- Links an air piston to a coupling nut: 236 N of push, and up to 1.1 kN of pull if the stops are misset.
- Datum: the floor of the piston's rod seat, forward positive.
- Piston: seat 6.35 mm across and 5 mm deep; behind it a #10-32 thread 10 mm long, then a pocket 8 mm across and 2.5 mm deep. The joint must never work loose.
- The rod slides in a bronze sleeve of 6.38 mm bore and a 1/4 in U-cup. It is fed in from the front, rear end first, past the seal.
- Retracted, the cylinder's nose ends at 126.8 mm, or at 127.1 mm once the coupling's 0.3 mm of play is taken up.
- Coupling nut: 1/4-28 thread from 137.5 to 147 mm, then a 5.5 mm hole with a flat floor at 148.5 mm. A 4 mm jam nut locks behind it.
- The rod must be held while both joints are tightened.
- Damp air possible; 1,200 a year.

To keep the piston on for good, the stud's tail is staked to a 6 mm head inside the pocket. That calls for a ductile stainless steel, so the rod is 304, threaded at both ends, then ground and polished to 6.32 mm for the seal.

The weak section is the relief behind the stud thread, 3.7 mm across. The worst pull gives 1,100 / 10.75 = 102 MPa there, and 0.5 mm radii ease the corners.

In front, a plain 5 mm point, 3.5 mm long, seats on the nut's floor. The rod's 148.5 mm length then places the piston without any setting. Flats for a 7/32 in spanner lie just behind the front thread and start at 127.3 mm, so at rest they stay outside the nose.

The rear shoulder starts at 5.72 mm and widens through a 15 degree cone, which opens the seal's lip gently. The front thread never passes the seal.

CAD program (OpenSCAD, mm):

```openscad
// Piston rod. Its tail is staked behind the piston. Origin: the shoulder that seats in the piston.

$fn = 96;
eps = 0.01;

INCH = 25.4;
EDGE = 0.3; // broken edges
LEAD = 0.5; // lead-in chamfers
UNF_10_D = 0.19 * INCH; // #10-32 UNF
UNF_QUARTER_D = INCH / 4; // 1/4-28 UNF
SEAL_LEAD = 0.3; // a side: the cone begins clear of the rod seal's lips
SEAL_LEAD_ANGLE = 15;
SEAL_LEAD_L = SEAL_LEAD / tan(SEAL_LEAD_ANGLE);
PISTON_L = 17.5;
PISTON_PILOT_L = 5;
ROD_SIZE = INCH / 4;
ROD_D = ROD_SIZE - 0.03;
ROD_L = 148.5; // shoulder to point
ROD_POINT_D = 5;
ROD_POINT_L = 3.5;
ROD_THREAD_L = INCH / 2;
ROD_FLATS = 7 / 32 * INCH; // behind the thread, outside the nose
ROD_FLAT_L = 5;
ROD_THREAD_END = ROD_L - ROD_POINT_L;
ROD_THREAD_LEAD = (UNF_QUARTER_D - ROD_POINT_D) / 2;
ROD_THREAD_START = ROD_THREAD_END - ROD_THREAD_L;
STUD_RELIEF_D = 3.7; // behind the #10-32 stud
STUD_RELIEF_W = 1.5;
STUD_RELIEF_R = 0.5;
STAKE_D = 6; // orbit-formed head and the tail it comes from
STAKE_T = 1;
STAKE_TAIL_D = UNF_10_D - 2 * LEAD;
STAKE_ROOM_DEPTH = 2.5;
STUD_L = PISTON_L - PISTON_PILOT_L - STAKE_ROOM_DEPTH;
STAKE_TAIL_L = STAKE_T * pow(STAKE_D / STAKE_TAIL_D, 2);

staked = true;

// A turned outline through [diameter, z] corners, revolved about Z
module turned(corners) {
    rotate_extrude()
        polygon([for (c = corners) [c[0] / 2, c[1]]]);
}

// [diameter, z] points of a relief fillet centred at height z, from angle a through -90 degrees
function relief_arc(z, a, steps = 24) = [
    for (i = [0 : steps])
        let (t = a - 90 * i / steps)
        [STUD_RELIEF_D + 2 * STUD_RELIEF_R * (1 + cos(t)), z + STUD_RELIEF_R * sin(t)]
];

module shank() {
    difference() {
        // The cone at the shoulder opens the rod seal from its heel
        turned([
            [0, 0],
            [ROD_D - 2 * SEAL_LEAD, 0],
            [ROD_D, SEAL_LEAD_L],
            [ROD_D, ROD_THREAD_START],
            [0, ROD_THREAD_START]
        ]);

        // Flats for a 7/32 in spanner
        for (side = [0, 1])
            mirror([side, 0, 0])
                translate([ROD_FLATS / 2, -ROD_D, ROD_THREAD_START - ROD_FLAT_L])
                    cube([ROD_D, 2 * ROD_D, ROD_FLAT_L + eps]);
    }
}

// Thread and point, with a core that runs into the shank
module threaded_end() {
    turned([
        [0, ROD_THREAD_START - 1],
        [ROD_POINT_D, ROD_THREAD_START - 1],
        [ROD_POINT_D, ROD_THREAD_START],
        [UNF_QUARTER_D, ROD_THREAD_START],
        [UNF_QUARTER_D, ROD_THREAD_END - ROD_THREAD_LEAD],
        [ROD_POINT_D, ROD_THREAD_END],
        [ROD_POINT_D, ROD_L - EDGE],
        [ROD_POINT_D - 2 * EDGE, ROD_L],
        [0, ROD_L]
    ]);
}

// Stud for the piston, with a rounded relief
module stud() {
    turned(concat(
        [
            [0, -STUD_L - eps],
            [STAKE_TAIL_D, -STUD_L - eps],
            [STAKE_TAIL_D, -STUD_L],
            [UNF_10_D, -STUD_L + LEAD],
            [UNF_10_D, -STUD_RELIEF_W]
        ],
        relief_arc(-STUD_RELIEF_W + STUD_RELIEF_R, 270),
        relief_arc(-STUD_RELIEF_R, 180),
        [
            [STUD_RELIEF_D + 2 * STUD_RELIEF_R, eps],
            [0, eps]
        ]
    ));
}

module tail() {
    tail_d = staked ? STAKE_D : STAKE_TAIL_D;
    tail_l = staked ? STAKE_T : STAKE_TAIL_L;
    translate([0, 0, -STUD_L - tail_l])
        cylinder(d = tail_d, h = tail_l);
}

union() {
    shank();
    threaded_end();
    stud();
    tail();
}
```
